People lift a small clock by this part with one finger, with a pull of up to 10 N at its middle. It is fixed at both ends on M3 studs that splay apart at 29.5 degrees either side of upright; each stud stands 4.1 above a bell's flat crown, which is 65.8 from the drum's axis, and takes a cap nut 5.5 across that needs 3 of thread. Between the bells a hammer's head reaches 60.3 above the same axis, and nothing may stand more than 81 above it. It is in full view in a dry room, and 100,000 are wanted a year.

A bent wire does this with no joints: C10C steel, 2.6 thick, brass plated. Both ends are flattened to 1.04 x 5.1, which leaves 3.06 of thread for the nuts. They are pierced with slots, 3.2 x 4.4, because round holes would bind on the splayed studs as the handle goes on.

If each half acts alone as a cantilever from the nut's edge, the flat sees 5 N x 30.5 / 0.92 = 166 MPa, below the yield of cold-worked wire.

From the ends the wire turns up, runs straight for 10.8, and bends over into a shallow arch. The crown's underside is 77.9 above the axis, so a finger has 17.6 above the hammer. The tightest bend has a 2.7 inside radius, a little over one wire, so that it does not crack.

CAD program (CadQuery, mm):

```python
"""Handle. An arch of wire, with its ends flattened on the bells' side."""

from math import cos, radians, sin, tan
import cadquery as cq

STUD_HOLE = 3.2
BELL_ANGLE = 29.5
BELL_TOP = 65.8
WIRE_D, EYE_END, EYE_FLAT, EYE_SLOT = 2.6, 5, 3.2, 1.2  # the slots let the handle pass the splayed studs
EYE_T, EYE_W, EYE_BLEND = 0.4 * WIRE_D, 1.96 * WIRE_D, 1.2 * WIRE_D
HEEL_R, HEEL_ANGLE, HANDLE_LEG, KNEE_R, KNEE_ANGLE = 4, 26, 10.8, 14, 36


def spoke(angle, radius):
    """A place on the drum, clockwise from 12, with z pointing outward."""
    s, c = sin(radians(angle)), cos(radians(angle))
    return cq.Plane(origin=(radius * s, radius * c, 0), xDir=(c, -s, 0), normal=(s, c, 0))


def polar(length, heading):
    return cq.Vector(length * cos(radians(heading)), length * sin(radians(heading)), 0)


def chord(heading, radius, turn):
    """From the start to the end of an arc that sets out along heading."""
    return polar(2 * radius * sin(radians(abs(turn) / 2)), heading + turn / 2)


def handle_path(start):
    """The wire's centre line, from the flattened end to the crown."""
    heading = 180 - BELL_ANGLE
    leg_heading = heading - HEEL_ANGLE
    heel = start + chord(heading, HEEL_R, -HEEL_ANGLE)
    leg = heel + polar(HANDLE_LEG, leg_heading)
    knee = leg + chord(leg_heading, KNEE_R, KNEE_ANGLE)
    slope = BELL_ANGLE + HEEL_ANGLE - KNEE_ANGLE
    crown = cq.Vector(0, knee.y + knee.x * tan(radians(slope / 2)), 0)
    return (
        cq.Workplane("XY")
        .moveTo(start.x, start.y)
        .threePointArc(start + chord(heading, HEEL_R, -HEEL_ANGLE / 2), heel)
        .lineTo(leg.x, leg.y)
        .threePointArc(leg + chord(leg_heading, KNEE_R, KNEE_ANGLE / 2), knee)
        .tangentArcPoint(crown, relative=False)
        .wire()
    )


eye = spoke(BELL_ANGLE, BELL_TOP)
arch_start = eye.toWorldCoords((-EYE_FLAT - EYE_BLEND, 0, WIRE_D / 2))
round_end = cq.Plane(origin=arch_start, xDir=(0, 0, 1), normal=eye.xDir * -1)

blend = (
    cq.Workplane(round_end)
    .workplane(offset=-EYE_BLEND)
    .moveTo(0, (EYE_T - WIRE_D) / 2)
    .rect(EYE_W, EYE_T)
    .workplane(offset=EYE_BLEND)
    .circle(WIRE_D / 2)
    .loft()
)
flat = (
    cq.Workplane(round_end)
    .workplane(offset=-EYE_BLEND)
    .moveTo(0, (EYE_T - WIRE_D) / 2)
    .rect(EYE_W, EYE_T)
    .extrude(-EYE_END - EYE_FLAT)
)
wire = cq.Workplane(round_end).circle(WIRE_D / 2).sweep(handle_path(arch_start))
slot = (
    cq.Workplane(eye)
    .center(EYE_SLOT / 2, 0)
    .slot2D(EYE_SLOT + STUD_HOLE, STUD_HOLE)
    .extrude(WIRE_D)
)

handle = blend.union(flat).union(wire).cut(slot).mirror("YZ", union=True)

result = handle
```
